A motion platform stands on three pedestals on a concrete floor. This piece lies in the middle and sets where they stand. Two are needed a year.

- Datum: the platform's centre, at floor level.
- Each pedestal has a foot 20 mm thick with a straight inner edge 620 mm wide. These edges must lie 745 mm from the centre, square to rays at 0, 120 and 240 degrees.
- The feet are pushed up against this piece and then fixed to the floor on their own, so it isn't relied on for working loads.
- Fitters step on it and cables lie across it; nothing may stand proud of its top.
- It must stay put while pedestals of about 115 kg are nudged against it.
- Indoors, with some oil about.
- The cutting table takes plate up to 1,500 mm wide; the crane lifts 1,000 kg.

The piece is a gauge, so what matters is three straight ends at the right distance and angle. One laser cut in S235 gives all three in a single set-up. Joining the ends with straight sides makes a triangle with cut corners, 1,386 by 1,600 mm, which fits the table.

I use 25 mm plate. Its edge stands 5 mm above the 20 mm feet, so a foot can't ride up over it when pushed home. At about 320 kg it is well within the crane's reach and hard to shift.

It is held by 24 countersunk M10 anchors: three along each pedestal end, three along each free side and six in a ring at 270 mm radius. The holes are 11 mm with a 90 degree sink to 22.4 mm, so the heads lie flush under feet and cables.

The part in OpenSCAD (millimetres):

```openscad
// Base plate.

$fn = 96;

STATIONS = [0, 120, 240];                     // the pedestals' rays, in degrees

BASE_R = 745;
BASE_T = 25;
FOOT_W = 620;
SINK_D = 22.4;                                // for M10 countersunk anchors
SINK_HOLE = 11;
eps = 0.01;

// A point at radius r and y to the side, on the ray of that angle.
function at(angle, r, y = 0) =
    [r * cos(angle) - y * sin(angle), r * sin(angle) + y * cos(angle)];

BASE_HOLES = [
    for (a = STATIONS, y = [-270, 0, 270]) at(a, 708, y),
    for (a = STATIONS, y = [-230, 0, 230]) at(a + 60, 590, y),
    for (a = [30:60:330]) at(a, 270)
];

module base_outline() {
    polygon([for (a = STATIONS, s = [-1, 1]) at(a, BASE_R, s * FOOT_W / 2)]);
}

// A through hole with a 90 degree countersink in the top face.
module countersunk_hole() {
    translate([0, 0, -eps])
        cylinder(h = BASE_T + 2 * eps, d = SINK_HOLE);
    translate([0, 0, BASE_T - SINK_D / 2])
        cylinder(h = SINK_D / 2 + eps, r1 = 0, r2 = SINK_D / 2 + eps);
}

module base() {
    difference() {
        linear_extrude(BASE_T) base_outline();
        for (p = BASE_HOLES)
            translate(p) countersunk_hole();
    }
}

base();
```
